- One sheet of the stator stack in the roll and pitch motors of a camera gimbal. A gimbal has two such stacks; 51,000 sheets a year.
- Centre: a tube 9.92 mm across with a flat 4.66 mm from the axis. The stack is bonded on it and must take its angle from it.
- Outside: fourteen turning magnets, inner radius 11.25 mm, 6 mm long. The stack should match their length.
- Winding: twelve coils of 100 turns, copper 0.15 mm, one on each tooth.
- Torque wanted: 0.07 N m per ampere.
- The field changes direction as the motor corrects, at up to 180°/s.

At 51,000 a year a die pays its way, and stamping suits thin coated electrical strip. I use 0.35 mm M270-35A; seventeen sheets make 5.95 mm, against 6 mm of magnet.

The outside is 22 mm, which leaves a 0.25 mm air gap. Tooth width is a trade between iron and copper. A 1.6 mm tooth has 9.5 mm² of section and carries about 18 µWb when full at 1.9 T. With seven pole pairs and four coils a phase, 1.5 × 7 × 400 × 18 µWb gives about 0.075 N m/A before winding losses. Each slot keeps about 9 mm² for 200 wires, which hold 3.5 mm² of copper.

The ring behind the teeth is about 1.3 mm wide at its narrowest, more than the half tooth it needs. Slot mouths are 1.3 mm, for the wire to pass. The 10 mm bore has a flat at 4.7 mm, which lines up the sheets and sets the stack's angle on its tube.

The model, in CadQuery:

```python
"""Lamination."""

import math
import cadquery as cq

STATOR_D, YOKE_D, TOOTH_W = 22, 12.6, 1.6
SLOTS = 12
SHEET_T, STATOR_BORE, SHOE_T, SLOT_MOUTH, SLOT_R = 0.35, 10, 1.1, 1.3, 0.3
STATOR_FLAT = 4.7  # from the axis: it lines up the sheets on the stacking mandrel and clocks the stator on its tube


def slot_corners():
    """One winding slot about +x, as (x, y): root, under the tooth's shoe, and out through its mouth."""
    pitch = math.radians(180 / SLOTS)

    def tooth_side(x):
        y = -TOOTH_W / 2
        return (x * math.cos(pitch) - y * math.sin(pitch), x * math.sin(pitch) + y * math.cos(pitch))

    root = tooth_side(YOKE_D / 2)
    shoe = tooth_side(STATOR_D / 2 - SHOE_T)
    lip = shoe[0] + (shoe[1] - SLOT_MOUTH / 2) * math.tan(pitch)
    half = [root, shoe, (lip, SLOT_MOUTH / 2), (STATOR_D / 2 + 0.5, SLOT_MOUTH / 2)]
    return [*((x, -y) for x, y in half), *reversed(half)]


slot = (
    cq.Workplane("XY")
    .polyline(slot_corners()).close()
    .extrude(SHEET_T)
    .edges("|Z and (not >X)").fillet(SLOT_R)
)
slots = (
    cq.Workplane("XY")
    .polarArray(0, 180 / SLOTS, 360, SLOTS)
    .eachpoint(lambda loc: slot.val().moved(loc))
)

flat_y = math.sqrt((STATOR_BORE / 2) ** 2 - STATOR_FLAT ** 2)
bore = (
    cq.Workplane("XY")
    .moveTo(STATOR_FLAT, flat_y)
    .threePointArc((-STATOR_BORE / 2, 0), (STATOR_FLAT, -flat_y))
    .close()
    .extrude(SHEET_T)
)

sheet = cq.Workplane("XY").circle(STATOR_D / 2).extrude(SHEET_T).cut(bore).cut(slots)

result = sheet
```
